Seen from the bed, this is the middle of the ceiling fan: a round cover that stands still under the turning blades and hides their screws, which lie within 66 mm of the axis. It must go on and off by hand and show no fastener.

It hangs on a flat steel carrier, 1.21 thick; take the carrier's upper face as datum. The carrier is 161 across with four lugs at 90°, 20 wide, reaching 86 mm radius. Each lug has a pip on top at 83.4 mm radius, 0.5 high and 2.5 across at its foot. The shaft's end is 11.4 below the datum. The blades turn 3.6 above it; stay 2 mm clear of them. Four foam pads, 18 thick when free, sit between your part and the carrier's underside and work best squeezed by 30%.

Brushed nickel, to match the other covers. 20,000 a year.

With lugs to hang on and no fastener allowed, the cap gets an inward lip and goes on with a twist. It is drawn as a plain cup from 0.61 mm DC01 steel and its rim is notched and pierced. The rim is then rolled in to a 162 opening, and only then is the cap brushed and plated, since nickel would crack in the rolling.

Four gaps, 22 wide, let the lugs through. After 20° the lip lies on them, and the pips drop into 3 mm holes. The foam pushes the cap down and keeps them there.

The cap is 175 across, which leaves 0.9 between its wall and the lugs. It is 15 high. That puts the floor 12.6 below the carrier, which squeezes the 18 mm foam by 30% and clears the shaft's end by 2.4. The lip's top is 0.6 above the datum, so the blades pass 3.0 over it. The visible lower edge has a 2.5 mm radius.

CAD program (FreeCAD, mm):

```python
"""Cap. It is pushed up over the carrier's lugs and twisted until their pips drop into the holes in its lip.
z = 0 is the outer face of its floor, and z points up; the datum, the carrier's upper face, is at z = 14.39."""

import math

import FreeCAD as App
import Part
from FreeCAD import Vector

SKIN = 0.61
CAP_D, CAP_H, CAP_EDGE = 175, 15, 2.5
LIP_D, LIP_EDGE, CAP_GAP_W, CAP_TWIST = 162, 1.3, 22, 20  # the cap's rim is rolled in, with four gaps for the carrier's lugs
PIP_R = 83.4
PIP_HOLE = 3

CAP_R = CAP_D / 2
EDGE_IN, LIP_EDGE_IN = CAP_EDGE - SKIN, LIP_EDGE - SKIN  # radii on the inside of the skin

Z_AXIS = Vector(0, 0, 1)


def line(x1, z1, x2, z2):
    return Part.LineSegment(Vector(x1, 0, z1), Vector(x2, 0, z2)).toShape()


def quarter(x, z, radius, side):
    """Quarter circle about (x, z), from straight below (side = -1) or above (side = 1) to the outermost point."""
    d = radius * math.sqrt(0.5)
    return Part.Arc(
        Vector(x, 0, z + side * radius),
        Vector(x + d, 0, z + side * d),
        Vector(x + radius, 0, z),
    ).toShape()


# Half the section: along the outer face from the middle, then back along the inner face
section = Part.Wire([
    line(0, 0, CAP_R - CAP_EDGE, 0),
    quarter(CAP_R - CAP_EDGE, CAP_EDGE, CAP_EDGE, -1),
    line(CAP_R, CAP_EDGE, CAP_R, CAP_H - LIP_EDGE),
    quarter(CAP_R - LIP_EDGE, CAP_H - LIP_EDGE, LIP_EDGE, 1),
    line(CAP_R - LIP_EDGE, CAP_H, LIP_D / 2, CAP_H),
    line(LIP_D / 2, CAP_H, LIP_D / 2, CAP_H - SKIN),
    line(LIP_D / 2, CAP_H - SKIN, CAP_R - LIP_EDGE, CAP_H - SKIN),
    quarter(CAP_R - LIP_EDGE, CAP_H - LIP_EDGE, LIP_EDGE_IN, 1),
    line(CAP_R - SKIN, CAP_H - LIP_EDGE, CAP_R - SKIN, CAP_EDGE),
    quarter(CAP_R - CAP_EDGE, CAP_EDGE, EDGE_IN, -1),
    line(CAP_R - CAP_EDGE, SKIN, 0, SKIN),
    line(0, SKIN, 0, 0),
])
cap = Part.Face(section).revolve(Vector(0, 0, 0), Z_AXIS, 360)

# One gap, with its outer side curved along the start of the rolled edge
gap_r = CAP_R - LIP_EDGE
gap_x1 = CAP_R - CAP_GAP_W / 2
gap_y = CAP_GAP_W / 2
gap_x2 = math.sqrt(gap_r**2 - gap_y**2)
gap_z = CAP_H - LIP_EDGE
gap_sides = Part.makePolygon([
    Vector(gap_x2, gap_y, gap_z),
    Vector(gap_x1, gap_y, gap_z),
    Vector(gap_x1, -gap_y, gap_z),
    Vector(gap_x2, -gap_y, gap_z),
])
gap_arc = Part.Arc(
    Vector(gap_x2, -gap_y, gap_z),
    Vector(gap_r, 0, gap_z),
    Vector(gap_x2, gap_y, gap_z),
).toShape()
gap = Part.Face(Part.Wire(gap_sides.Edges + [gap_arc])).extrude(Vector(0, 0, LIP_EDGE))

pip_hole = Part.makeCylinder(PIP_HOLE / 2, LIP_EDGE, Vector(PIP_R, 0, CAP_H - LIP_EDGE))

gaps = [gap.rotated(Vector(0, 0, 0), Z_AXIS, 90 * i) for i in range(4)]
pip_holes = [pip_hole.rotated(Vector(0, 0, 0), Z_AXIS, CAP_TWIST + 90 * i) for i in range(4)]

result = cap.cut(gaps + pip_holes).removeSplitter()
Part.show(result)
```
